A tracked machine runs on two rubber belts. Inside each belt a beam carries six bottom rollers; this part is the beam's side next to the chassis.

Datum: y runs back from the first roller's axis, z up from the ground.
- Roller axles at y = 0, 200, 400, 600, 800 and 1000, z = 100; each end takes an M16 bolt.
- Chassis tubes, 100 wide, meet the outside at y = 125 and 995, from z = 131 to 251.
- The track drive's plate laps the outside up to y = 60, from z = 130 to 230.
- Inside, the beam's top plate lies with its upper face at z = 270, from y = -63 to 1405.
- A slide strip for the idler runs inside from y = 995 to 1405, at z = 169 to 179.
- The belt's inner faces are at z = 45 and 385.
- On a stone, one roller takes 15 kN, half of it here.
- Mud and stones must get out.
- 200 a year.

This is a flat plate with a row of holes and welded neighbours, so I laser-cut it from 10 mm S355. It runs from y = -63 to 1415, which covers the top plate and the slide strip. The upper edge is at z = 270, level with the top plate.

The rollers sit low, at z = 100, but a plate that deep all along would wall in the mud. The lower edge therefore stays at z = 120, 75 above the belt, and drops to 68 only in a rounded ear at each roller. The ears clear the belt by 23 and leave 23 mm of metal under each 17.5 hole. With 7.5 kN on an M16 bolt, the hole's edge sees 7500/(16 x 10) = 47 MPa.

CAD program (CadQuery, mm):

```python
"""Track beam inner side. With an ear for each roller.

Here x runs back from a point 575 ahead of the first roller's axis, and y is the height above the ground.
"""

import cadquery as cq

CLEAR = {3: 3.4, 4: 4.5, 5: 5.5, 6: 6.6, 8: 9, 10: 11, 12: 13.5, 14: 15.5, 16: 17.5, 20: 22, 24: 26}
BEAM_T = 10
BEAM_Y0 = 512
BEAM_Y1 = 1990
BEAM_Z0 = 120
BEAM_Z1 = 270
ROLLER_Z = 100
EAR_R = 32
ROLLER_YS = [575 + 200 * k for k in range(6)]

low = ROLLER_Z - EAR_R
scallops = [(y + a, z) for y in ROLLER_YS for a, z in ((-52, BEAM_Z0), (-24, low), (24, low), (52, BEAM_Z0))]
side = (
    cq.Workplane("XY")
    .polyline([(BEAM_Y0, BEAM_Z1), (BEAM_Y0, BEAM_Z0), *scallops, (BEAM_Y1 - 240, BEAM_Z0), (BEAM_Y1, BEAM_Z0 + 10), (BEAM_Y1, BEAM_Z1)])
    .close()
    .extrude(BEAM_T)
)

# the ears' tips, then their roots, then the beam's rear corners
ear_roots = cq.selectors.BoxSelector((BEAM_Y0 + 1, BEAM_Z0 - 1, -1), (BEAM_Y1 - 241, BEAM_Z0 + 1, BEAM_T + 1))
side = side.edges("|Z").edges("<Y").fillet(26)
side = side.edges("|Z").edges(ear_roots).fillet(12)
side = side.edges("|Z").edges(">X").fillet(5)

side = (
    side.faces(">Z")
    .workplane(origin=(0, 0, 0))
    .pushPoints([(y, ROLLER_Z) for y in ROLLER_YS])
    .hole(CLEAR[16])
)

result = side
```
